Behind each driven wheel of an indoor robot, a swinging arm carries a caster to one side of its tail. This part joins the two. Origin: the caster's middle, on the plane of its plate's top; outboard is toward the arm.

- Caster below: 66 mm square plate, four M6 screws on a 50 mm square, 20 mm trail, free to swivel.
- Arm's tail: top face on the same plane, 26 mm wide, centred 51 mm outboard, from 33 mm ahead to 22 mm behind, with two M8 threads 13 mm ahead and 13 mm behind.
- Worst load: 500 N up at the caster's wheel.
- On one side of the robot a switch body stands near. Its closest upright edge is 30.5 mm inboard and 29 mm behind, from 16 mm up. The arm lifts the seat by about 10 mm past it.
- The same part must fit left and right; 400 are needed a year.

Caster and tail share one plane, so a flat plate on top of both does the job without a fold or a step. I cut it by laser from 10 mm 6061-T6 and tap the four M6 holes through.

The worst case is the caster trailing inboard. Then 500 N acts 71 mm from the M8 screws, which is 35,500 N mm. Across the two 9 mm holes about 35 mm of width is left, with a modulus of 583 mm³, so the stress is 61 MPa against a yield of about 240.

The outline tapers from 66 mm at the caster to 44 mm at its outer end. At the inner end a square corner as large as the caster's plate would strike the switch as the arm lifts. So the end stops 6 mm beyond the screw centres, and its corners are rounded to 6 mm about them.

The shape is symmetrical front to back, so it turns round for the other side.

CAD program (OpenSCAD, mm):

```openscad
// Caster seat. About the caster's middle. The caster is screwed under it, and its ear onto the arm's tail.

$fn = 96;

ARM_X = 143;
ARM_W = 26;
TAIL_L = 44;
TAIL_SCREW_PITCH = 26;
CASTER_PLATE = 66;
CASTER_PITCH = 50;
CASTER_REAR = [92, 161];
CASTER_SEAT_T = 10;
CASTER_SEAT_L = CASTER_PLATE;
CASTER_SEAT_TIP_R = 6;  // the seat's inner end keeps close to its screws, to swing past the switch
CLEAR_8 = 9;
SIDES = [1, -1];
eps = 0.01;

// The four corners of a hole pattern.
function grid(pitch, at = [0, 0]) =
    [for (i = SIDES, j = SIDES) [at[0] + i * pitch[0] / 2, at[1] + j * pitch[1] / 2]];

function xy(c) = [c[0], c[1]];
function unit(v) = v / norm(v);

// The middle of the arc of radius r that rounds corner p between its neighbours a and b.
function arc_centre(a, p, b, r) =
    let (u = unit(a - p), v = unit(b - p))
    p + (u + v) * r / abs(cross(u, v));

// A convex outline through corners [u, v, radius].
module outline(corners) {
    n = len(corners);
    hull()
        for (i = [0 : n - 1])
            translate(arc_centre(xy(corners[(i + n - 1) % n]), xy(corners[i]),
                                 xy(corners[(i + 1) % n]), corners[i][2]))
                circle(r = corners[i][2]);
}

module bore(d, z0, z1, at = [[0, 0]]) {
    for (p = at)
        translate([p[0], p[1], z0 - eps])
            cylinder(d = d, h = z1 - z0 + 2 * eps);
}

TAIL_YS = [for (s = SIDES) CASTER_REAR[1] + s * TAIL_SCREW_PITCH / 2];
SEAT_EAR = [for (y = TAIL_YS) [ARM_X - CASTER_REAR[0], y - CASTER_REAR[1]]];

half = CASTER_SEAT_L / 2;
ear = ARM_X - CASTER_REAR[0] + ARM_W / 2;
tip = CASTER_PITCH / 2 + CASTER_SEAT_TIP_R;
corners = [[-tip, tip, CASTER_SEAT_TIP_R], [half, half, 10], [ear, TAIL_L / 2, 4]];

difference() {
    linear_extrude(height = CASTER_SEAT_T)
        outline(concat([for (c = corners) [c[0], -c[1], c[2]]],
                       [for (i = [len(corners) - 1 : -1 : 0]) corners[i]]));
    bore(6, 0, CASTER_SEAT_T, grid([CASTER_PITCH, CASTER_PITCH]));
    bore(CLEAR_8, 0, CASTER_SEAT_T, SEAT_EAR);
}
```
